- The turning shell of a drone's outrunner motor. It carries the magnets round the stator and passes their torque to the propeller hub.
- Datum: the upper face of the shaft's flange, z up.
- Shaft: flange 38 across with M4 threads on a 15 mm radius, four at 45 degrees for the hub's screws and two on the x axis for this part alone. A 16 mm pilot rises to z 7 and must also enter the hub by about 3.
- Magnet ring: 92.95 outside, z -29.5 to -2.5, 175 g, glued in.
- Windings reach z -1; the fixed base lies below z -32.
- Propeller hub: sits on top, 106 long on the x axis and 30 wide. Two bolts with 10 mm nuts stick out 3.3 below it, 38 from the axis on the x axis.
- 9.1 N m at full thrust, 13 N m at peak, up to 3,000 rpm. Hot air must get out.
- Open to spray. 4,000 a year.

The magnets run half a millimetre or so from the stator, so their seat and the pilot bore must be true to each other. Both are turned in one chucking, from 6061-T6 bar.

The magnet ring brings its own steel, so the rim only has to hold it. At 3,000 rpm the ring's pull gives about 123 N of hoop tension; in a rim 1.5 mm thick that is 3 MPa. Outside it is 96 mm. A shoulder above the 93 mm bore sets the ring's height.

The roof is 4 mm thick, which leaves 3 mm of the shaft's pilot for the hub. Four plain holes pass the hub's screws to the flange, and two countersunk ones hold the bell to the shaft while the propeller is off.

Eight 17 mm windows leave spokes of about 10 mm. Two of them lie on the x axis, where the hub's nuts drop into them and the hub covers them. The other six let the air out. The edges are chamfered and the part is tumbled and anodised.

The model, in OpenSCAD:

```openscad
// Motor bell. The brief's datum, the upper face of the shaft's flange, lies at z = 67 here.

$fn = 96;
eps = 0.01;

CLEAR_4 = 4.5;
COUNTERSINK_4 = 9.2;
EDGE_BREAK = 0.3;
BELL_D = 96;
BELL_BORE = 93;
BELL_Z = 37;
RING_TOP = 64.5;
BELL_ROOF = 67;
BELL_TOP = 71;
BELL_WINDOWS = 8;
WINDOW_R = 35.5;
WINDOW_D = 17;
SHAFT_HEAD_D = 16;
HUB_SCREWS = [for (a = [45, 135, 225, 315]) polar(15, a)];
BELL_SCREWS = [[15, 0], [-15, 0]];

PILOT_R = SHAFT_HEAD_D / 2;
BELL_STEP = 44.5;
BELL_PROFILE = [
    [PILOT_R, BELL_TOP],
    [BELL_D / 2 - 1.5, BELL_TOP],
    [BELL_D / 2, BELL_TOP - 1.5],
    [BELL_D / 2, BELL_Z + EDGE_BREAK],
    [BELL_D / 2 - EDGE_BREAK, BELL_Z],
    [BELL_BORE / 2 + 0.4, BELL_Z],
    [BELL_BORE / 2, BELL_Z + 0.4],
    [BELL_BORE / 2, RING_TOP],
    [BELL_STEP, RING_TOP],
    [BELL_STEP, BELL_ROOF],
    [PILOT_R, BELL_ROOF]
];
WINDOWS = [for (k = [0 : BELL_WINDOWS - 1]) polar(WINDOW_R, 360 * k / BELL_WINDOWS)];  // two of them take the blades' nuts

function polar(radius, angle) = [radius * cos(angle), radius * sin(angle)];

// A round hole through the bell's roof.
module roof_hole(d) {
    translate([0, 0, BELL_ROOF - eps])
        cylinder(d = d, h = BELL_TOP - BELL_ROOF + 2 * eps);
}

// A 45 degree cone that opens to diameter d at the bell's top.
module top_chamfer(d, depth) {
    translate([0, 0, BELL_TOP - depth])
        cylinder(r1 = d / 2 - depth, r2 = d / 2 + eps, h = depth + eps);
}

module motor_bell() {
    difference() {
        rotate_extrude($fn = 192)
            polygon(BELL_PROFILE);

        for (p = WINDOWS)
            translate(p) {
                roof_hole(WINDOW_D);
                top_chamfer(WINDOW_D + 2 * EDGE_BREAK, 1);
            }

        for (p = HUB_SCREWS)
            translate(p)
                roof_hole(CLEAR_4);

        for (p = BELL_SCREWS)
            translate(p) {
                roof_hole(CLEAR_4);
                top_chamfer(COUNTERSINK_4, (COUNTERSINK_4 - CLEAR_4) / 2);
            }
    }
}

motor_bell();
```
